Rows of four power devices in a converter need cooling by fan air that flows along the row. Each converter has three such rows, so 90,000 sinks a year.

- Worst row: 68 W in air at 40 °C. The seating face stays below 110 °C.
- Devices sit 24 mm apart, held by M3 screws 20.25 mm above the board. The outer ones reach 51 mm from the row's middle, and they cover the face up to 30 mm high.
- Screw tips reach up to 6.1 mm past the seating face.
- The sink stands on the board. Two M3 screws come up from below, 10 mm behind the face and 25 mm either side of the middle, entering 4.4 mm.
- Device leads are soldered 2.7 mm in front of the face and may differ from the sink by 400 V.
- Room: 106 mm long, 19.5 mm behind the face, 34 mm high.

Air along the row suits an extrusion with fins in the same direction. I take aluminium 6063, sawn to 102 mm so that it just backs the outer devices, then drilled and tapped.

The section is a comb: a 4.5 mm spine, a 4.5 mm foot for the board screws, and eight fins 1 mm thick and 14 mm deep. They give 8 x 2 x 14 x 102 = 22,800 mm². At an assumed 50 W/m²K, 68 W makes 60 K, so the face runs near 100 °C; this needs a test.

Fins stand 3.2 mm apart, centre to centre. The gap at screw height is widened to 3.5 mm, because the longest screws come 1.6 mm through the spine and would otherwise hit a fin.

At the foot's front edge a relief of 1.5 x 2 mm moves the metal away from the devices' solder pads.

CAD program (FreeCAD, mm):

```python
"""Heat sink."""

import FreeCAD as App
import Part
from FreeCAD import Vector

M3 = 3
SINK_L, SINK_W, SPINE, FIN, FIN_PITCH = 102, 18.5, 4.5, 1, 3.2
FIN_Z = [low + FIN_PITCH * k for low in (7.9, 22) for k in range(4)]  # the wider gap takes the screws' tips
RELIEF = (1.5, 2)  # keeps the foot away from the devices' pads
SEAT_Y, SEAT_Z = [24 * (k - 1.5) for k in range(4)], 20.25
FOOT_SCREWS = [(-10, -25), (-10, 25)]


def sink_section():
    """A comb: the devices lie on x = 0, the fins point to -x, the foot stands on the board."""
    points = [(-RELIEF[0], 0), (-SINK_W, 0), (-SINK_W, SPINE), (-SPINE, SPINE)]
    for z in FIN_Z:
        points += [(-SPINE, z), (-SINK_W, z), (-SINK_W, z + FIN), (-SPINE, z + FIN)]
    points[-1] = (0, FIN_Z[-1] + FIN)  # the last fin is flush with the top of the spine
    points += [(0, RELIEF[1]), (-RELIEF[0], RELIEF[1])]
    return points


points = [Vector(x, -SINK_L / 2, z) for x, z in sink_section()]
sink = Part.Face(Part.makePolygon(points + points[:1])).extrude(Vector(0, SINK_L, 0))
sink = sink.makeFillet(0.4, [e for e in sink.Edges if e.BoundBox.YLength > SINK_L / 2])

holes = [Part.makeCylinder(M3 / 2, SPINE, Vector(0, y, SEAT_Z), Vector(-1, 0, 0)) for y in SEAT_Y]
holes += [Part.makeCylinder(M3 / 2, SPINE, Vector(x, y, 0)) for x, y in FOOT_SCREWS]
sink = sink.cut(holes)

result = sink
Part.show(result)
```
